We need the hard body inside a snap-off knife's handle. Points are (right, forward) in mm from the tail on the blade's centre line; heights are from the channel's middle.

- Steel channel: 20.2 x 4.3 outside, from 28.5 forward, rear end slanted 30°. Its floor has 3 mm holes at (-5.4, 38), (-5.4, 46) and (-5.4, 54). It brings 100 N lengthwise.
- Soft grip: needs 2 mm over you. Its faces lie 9 from the middle at the tail, falling 0.015 per mm. Its edges lie 14 to 17.5 left, and 25 right at 46, 17 right at 140. A hard patch shows on the spine from 94 to 139.
- Slider: passes out rearward. Its button, 13.5 wide, runs in a slot 14.2 wide, which the soft grip lines 1.2 thick on each side, so your front opening must be 16.6 wide. Its blade, 18 wide, leaves through the channel's rear end, so keep the channel's 20.2 x 4.3 open from there to the cap's joint.
- End cap: joint through (-7, 23) and (14, 35). Its hollow is 3.2 high, centred 4 down, about 21 wide. A 9 wide latch window ends at 11.25; a finger notch starts at 13.5. Released by hand.

Yearly need: 500,000.

ABS is shot round the channel, so nothing has to be fastened. Plugs of plastic fill the three holes and carry 100 / (3 x 7.1) = 4.7 MPa in shear.

The body is a rounded bar, 2 mm below the grip's faces and open at the front for the slider. Between channel and spine it is about 12 mm thick, which would sink. A tapered hollow runs up from the cap's joint to 135 mm and leaves walls of about 2 mm at its rear. One slide from the rear can form it together with the track. The hard patch rises to the grip's surface.

A tongue about 3 mm thick enters the cap with 0.08 mm of play. Two slits free an 8 mm wide latch in its middle, 1.3 mm thick at the barb and 1.7 near the root. The 0.7 mm barb has a shallow lead-in and sits 0.25 mm short of the window's edge, so it can click home. Three ribs on the latch stand in the finger notch.

The model, in CadQuery:

```python
"""Handle core."""

import math

import cadquery as cq

SLANT = 30  # of the cap's joint and the channel's rear end
RISE = math.tan(math.radians(SLANT))
SHEET = 0.8
BEND_R = 0.8
TRACK_W = 18.6
TRACK_H, STEP, STEP_ANGLE = 2.7, 0.75, 30
STEP_X = 7.3
FOOT_X = STEP_X - STEP / math.tan(math.radians(STEP_ANGLE))
ROOF_Z, SIDE_X, FLAT_X = TRACK_H / 2, TRACK_W / 2 + SHEET, TRACK_W / 2 - BEND_R
LIP_Z, TOP_Z = ROOF_Z - STEP, ROOF_Z + SHEET
CHANNEL_Y = 28.5  # rear end, clear of the cap
KEY_D, KEYS = 3, [(-5.4, y) for y in (38, 46, 54)]  # the core keys into these holes and shrinks toward them, so they lie near the cap's joint
TAIL_HALF, THINNING = 9, 0.015  # half the thickness at the tail and its fall per mm
ROUNDING = [(0, 0), (0.06, 0.42), (0.26, 0.75), (0.59, 0.94), (1, 1)]  # (inward, upward) from rim to face
BELLY = [(-17, 139.5, -10.4, 139.5), (-15.3, 133, -9.8, 133), (-14.3, 125, -9.3, 125), (-15.1, 118.5, -9.5, 118.5), (-16.1, 113, -9.8, 113),
         (-15.7, 104, -9.7, 104), (-15.6, 90, -9.7, 90), (-15.8, 72, -9.8, 72), (-16.7, 49, -10.4, 49), (-17.5, 28, -11, 28)]
TAIL = [(-17, 15, -10.8, 16), (-15.2, 7.8, -10, 10), (-10.5, 1.8, -7.8, 6.2), (-4, 0, -4, 5), (5, 2.7, 2.8, 7.2), (14.5, 9, 10, 12.5),
        (20, 15.8, 13.8, 18.5), (23, 24, 15, 25.5), (24.6, 33, 15.2, 33.5)]
SPINE = [(25.1, 46, 15, 46), (24.7, 66, 14.5, 66), (23.8, 86, 14, 86), (22.5, 103, 13.2, 103), (20.3, 122, 12, 122), (17.4, 140, 10.8, 140)]
FRONT = [(15.8, 151, 10.1, 149), (15, 156, 9.8, 151.8), (14, 159.7, 9.4, 153.4), (11.5, 161.6, 8.4, 154.3), (8.5, 158.6, 6.8, 154.3),
         (5, 156.5, 4.2, 154), (0, 156.3, 0, 153.8), (-7, 156.8, -6, 154), (-11.8, 155.3, -8.5, 153), (-15.2, 152, -9.8, 150.5), (-16.3, 146, -10.2, 145.5)]
SKIN, CORE_R = 2, 4
CORE = [(-12.3, 152), (-12.2, 120), (-13.2, 45), (-12.7, 4), (22, 4), (22.2, 60), (20.9, 94), (18.2, 120), (13.2, 152)]
SPINE_HOLLOW = [(30, 11.9, 20.2, 4.3, 2.6), (100, 12.6, 18.6, 3.3, 2.3), (135, 13, 15, 1.9, 0.8)]  # rows of y, from x, to x, half height and radius
SPINE_PAD = [(22, 146.3), (15.1, 134.3), (19.8, 96.5), (30, 88.7), (40, 120)]
JOINT_Y = 27  # where the cap's joint crosses the centre line
JOINT = [(30, 31.2), (14, JOINT_Y + 14 * RISE), (-7, JOINT_Y - 7 * RISE), (-20, -4.5)]
SLOT_W = 14.2
SLOT_SKIN = 1.2
SEAM_R, DRAFT, SLIDE_DRAFT = 0.6, 1, 0.6
HOLLOW = [(-15, 40), (-14.5, 13), (-10, 13), (-9.9, 6.5), (-6, 3.3), (1, 4), (11.4, 10), (11.6, 17.5), (14.6, 28.3), (21, 28.3), (21.3, 40)]
SPIGOT_Z = (-5.6, -2.4)
CAP_TAPER = math.tan(math.radians(SLIDE_DRAFT))
SPIGOT_Y, FIT = 7.5, 0.08  # the spigot's end and its play
LATCH_W = 8
LATCH_T = 1.5
LATCH_Y = 11
LATCH_H = 0.7
PRESS_Y, PRESS_RIBS, PRESS_PITCH, PRESS_T = 17.6, 3, 2.6, 1.4  # the latch's finger ribs


def shape():
    """The front half of handle and cap together, rounded from the rim to the flat face."""
    levels = []
    for inward, upward in ROUNDING:
        edges = []
        for rows in (BELLY, [BELLY[-1], *TAIL, *SPINE, *FRONT, BELLY[0]]):
            run = [0.0]
            for a, b in zip(rows, rows[1:]):
                run.append(run[-1] + math.dist(a[:2], b[:2]))
            plan = [(x + (fx - x) * inward, y + (fy - y) * inward) for x, y, fx, fy in rows]
            points = [cq.Vector(x, y, upward * (TAIL_HALF - THINNING * y)) for x, y in plan]
            edges.append(cq.Edge.makeSpline(points, tangents=[cq.Vector(0, -1, upward * THINNING)] * 2, parameters=run, scale=False))
        levels.append(cq.Wire.assembleEdges(edges))
    return cq.Solid.makeLoft(levels)


def outline(corners, radius=0):
    """A polygon with rounded corners."""
    plan = cq.Face.makeFromWires(cq.Wire.makePolygon([cq.Vector(x, y) for x, y in corners], close=True))
    if radius:
        plan = plan.fillet2D(radius, plan.Vertices())
    return plan.outerWire()


def prism(corners, radius=0, z=0, height=12, taper=0):
    """An upright block on a polygon with rounded corners."""
    return cq.Workplane().add(outline(corners, radius)).toPending().extrude(height, taper=taper).translate((0, 0, z))


def both_sides(front):
    """A whole body from its front half and the mirror image of that."""
    halves = front.val(), front.val().mirror("XY")
    faces = [f for half in halves for f in half.Faces() if abs(f.Center().z) > 0.01]
    return cq.Workplane(obj=cq.Solid.makeSolid(cq.Shell.makeShell(faces)))


def cap_room():
    """All that lies behind the cap's joint."""
    return prism([(-20, -20), (30, -20), *JOINT], 4, -12, 24)


def spine_room():
    """Where the core comes through the grip."""
    return prism(SPINE_PAD, 2, taper=2 * DRAFT)


def track():
    """The outside of the channel along the whole knife."""
    shift = SHEET * math.tan(math.radians(STEP_ANGLE / 2))
    half = [(SIDE_X, -TOP_Z), (SIDE_X, TOP_Z), (STEP_X - shift, TOP_Z), (FOOT_X - shift, LIP_Z + SHEET)]
    corners = half + [(-x, z) for x, z in half[::-1]]
    plan = (
        cq.Sketch()
        .polygon([*corners, corners[0]])
        .vertices("<<Y[1]")
        .fillet(BEND_R)
        .reset()
        .vertices("<Y or >Y")
        .fillet(BEND_R + SHEET)
        .reset()
    )
    return cq.Workplane("XZ").placeSketch(plan).extrude(-190)


def gateway(width):
    """The slider's opening in the front, over the body's whole length, widening upward."""
    low, high = width / 2, width / 2 + (10 - ROOF_Z) * math.tan(math.radians(DRAFT))
    return (
        cq.Workplane("XZ", origin=(0, 10, 0))
        .polyline([(-low, ROOF_Z), (low, ROOF_Z), (high, 10), (-high, 10)])
        .close()
        .extrude(-170)
    )


def passage():
    """The slider's way through the body, from the cap's joint to the channel."""
    width, height, spread = 2 * SIDE_X + 0.2, 2 * TOP_Z + 0.1, 2 * 35 * CAP_TAPER
    return (
        cq.Workplane("XZ")
        .rect(width + spread, height + spread)
        .workplane(offset=-35)
        .rect(width, height)
        .loft()
        .cut(prism(channel_plan(), z=-6))
    )


def spine_hollow():
    """The tapered room in the thick spine, open toward the cap."""
    sections = [
        cq.Sketch().rect(x1 - x0, 2 * z).vertices().fillet(radius).reset().moved(cq.Location(((x0 + x1) / 2, 0, -y)))
        for y, x0, x1, z, radius in SPINE_HOLLOW
    ]
    return cq.Workplane("XZ").placeSketch(*sections).loft(ruled=True)


def wedge(z0, z1):
    """A slab between two heights at the cap's joint, thinning toward the tail."""
    corners = [(y, z + way * (JOINT_Y - y) * CAP_TAPER) for y, z, way in ((0, z0, 1), (45, z0, 1), (45, z1, -1), (0, z1, -1))]
    return cq.Workplane("YZ").polyline(corners).close().extrude(40, both=True)


def hollow(z0, z1, fit):
    """What goes into the room in the cap, with some play."""
    plan = outline(HOLLOW, 1).offset2D(-fit)[0]
    return cq.Workplane().add(plan).toPending().extrude(10, both=True).intersect(wedge(z0 + fit, z1 - fit))


def keys():
    return cq.Workplane(origin=(0, 0, -ROOF_Z)).pushPoints(KEYS).circle(KEY_D / 2).extrude(-2 * SHEET)


def channel_plan():
    """The outline of the floor's rear end; the bends and walls end square."""
    right, left = CHANNEL_Y + FLAT_X * RISE, CHANNEL_Y - FLAT_X * RISE
    return [(-12, left), (-FLAT_X, left), (FLAT_X, right), (12, right), (12, 40), (-12, 40)]


def core_body():
    """What the grip is moulded over: a rounded bar with a slot."""
    face = cq.Plane((0, 0, TAIL_HALF - SKIN), (1, 0, 0), (0, THINNING, 1))
    rim = outline(CORE, CORE_R + 1)
    foot = rim.offset2D(8 * math.tan(math.radians(3 * DRAFT)), "intersection")[0].moved(cq.Location((0, 0, -8)))
    half = (
        cq.Workplane(obj=cq.Solid.makeLoft([rim, foot]).moved(face.location))
        .faces(">Z")
        .edges()
        .fillet(CORE_R)
        .intersect(cq.Workplane().box(400, 400, 20, centered=(True, True, False)))
    )
    return both_sides(half).cut(gateway(SLOT_W + 2 * SLOT_SKIN))


def spine_pad():
    """The core's part in the handle's outside, with rounded edges there."""
    handle = shape()
    outside = handle.Shells()[0]

    def on_outside(edge):
        middle = edge.positionAt(0.5)
        return middle.z > 0.1 and outside.distance(cq.Vertex.makeVertex(*middle.toTuple())) < 0.001

    half = cq.Workplane(obj=handle).intersect(spine_room())
    return both_sides(half.edges().filter(on_outside).fillet(SEAM_R))


def spigot():
    """The tongue that carries the cap, with the latch in its middle."""
    low, high = SPIGOT_Z
    under, x = low + FIT + (JOINT_Y - LATCH_Y) * CAP_TAPER, LATCH_W / 2
    tongue = (
        hollow(low, high, FIT)
        .intersect(prism([(-15, SPIGOT_Y), (11.45, SPIGOT_Y), (11.8, 40), (-15, 40)], z=-6))  # clear of the spine's hollow
        .intersect(cap_room())
    )
    for side in (-1, 1):  # tapered slits free the latch
        tongue = tongue.cut(prism([(side * (x - 0.3), 6), (side * (x + 1.5), 6), (side * (x + 1.1), 32), (side * x, 32)], z=-6))
    bend = (  # room for it to bend
        cq.Workplane("YZ")
        .polyline([(6, low + LATCH_T), (32, low + LATCH_T + 0.4), (32, 0), (6, 0)])
        .close()
        .extrude(x + 0.2, both=True)
    )
    barb = (  # its barb, with a shallow lead-in
        cq.Workplane("YZ")
        .polyline([(SPIGOT_Y, under + 0.3), (SPIGOT_Y, under), (LATCH_Y - 1, under - LATCH_H), (LATCH_Y, under - LATCH_H), (LATCH_Y, under + 0.3)])
        .close()
        .extrude(x - 0.5, both=True)
    )
    rib_plan = cq.Sketch().rarray(1, PRESS_PITCH, 1, PRESS_RIBS).rect(LATCH_W - 1, PRESS_T).reset().vertices().fillet(0.5).reset()
    ribs = (  # ribs, 0.1 to 0.2 proud of the cap's back
        cq.Workplane(origin=(0, PRESS_Y, under + 0.1))
        .placeSketch(rib_plan)
        .extrude(-TAIL_HALF - under, taper=DRAFT)
    )
    return tongue.cut(bend).union(barb).union(ribs)


def make_core():
    return (
        core_body()
        .cut(cap_room())
        .cut(track().cut(keys()))
        .cut(passage())
        .union(spigot())
        .union(spine_pad())
        .cut(spine_hollow())
    )


result = make_core()
```
